The caster's suspension leg is a 40 mm steel plate that swings on a pin. It needs a hub wide enough to keep it upright when one of its two wheels carries more than the other.

From the pivot's centre: the leg plate takes up 20 mm each way, and the fork's cheeks stand 70 mm each way. The leg's boss is 130 mm across, and its hole will be bored to suit the hub. Two flanged bronze bushes, one from each end, run on the 50 mm pin; each is 60 mm outside and 45 mm long, with a flange of 75 x 5 mm. The tyres pass 60 mm from the pivot's axis. The pin load reaches 105 kN, with swings of -4 to 5 degrees. It has to be joined to the leg for good. 80 a year.

Width keeps the leg upright, so the hub takes nearly all there is. Between the cheeks are 140 mm; two 5 mm flanges and 2 mm of total play leave a hub 128 mm long.

The bore is 60 mm for the bushes. An outside of 90 mm gives a 15 mm wall, backs the whole 75 mm flange, leaves 20 mm of the leg's boss round it and stays 15 mm clear of the tyres. With the wheels evenly loaded, each end carries half, 52 kN, about 24 mm out from the leg's face: 1.25 kN m on 57 cm³ is 22 MPa. The bushes see 52 kN / (50 x 50) = 21 MPa, which suits bronze at slow swings.

S355 welds well to the leg. The hub is turned from thick-walled tube, and its bore is finished after welding, since the heat would pull a finished one out of round.

The model, in build123d:

```python
"""Leg hub, along z from one end; the pivot's centre lies at z = 64."""

from build123d import *

LEG_HUB_D = 90
LEG_HUB_L = 128
PIVOT_BUSH = (60, 45)


def stair(start, *rows):
    """Corners (radius, z) of a stepped round; each row is a diameter and where it ends."""
    corners = []
    for d, end in rows:
        corners += [(d / 2, start), (d / 2, end)]
        start = end
    return corners


def section(outer, inner=None, edge=1):
    """Half section of a turned piece, with a lead-in chamfer on each free edge."""
    corners = outer + (inner or [(0, outer[0][1]), (0, outer[-1][1])])[::-1]
    points = []
    for before, at, after in zip(corners[-1:] + corners, corners, corners[1:] + corners[:1]):
        u, v = Vector(at) - Vector(before), Vector(after) - Vector(at)
        size = min(edge, 0.4 * u.length, 0.4 * v.length)
        if at[0] and size and u.cross(v).Z > 0:
            points += [tuple(Vector(at) - u.normalized() * size)[:2], tuple(Vector(at) + v.normalized() * size)[:2]]
        else:
            points.append(at)
    return points


def turn(points, mode=Mode.ADD):
    """Revolves a half section about z."""
    with BuildSketch(Plane.XZ) as half:
        Polygon(*points, align=None)
    revolve(half.sketch, Axis.Z, mode=mode)


LEG_HUB = section(stair(0, (LEG_HUB_D, LEG_HUB_L)), stair(0, (PIVOT_BUSH[0], LEG_HUB_L)))
points = LEG_HUB

with BuildPart() as piece:
    turn(points)

result = piece.part
```
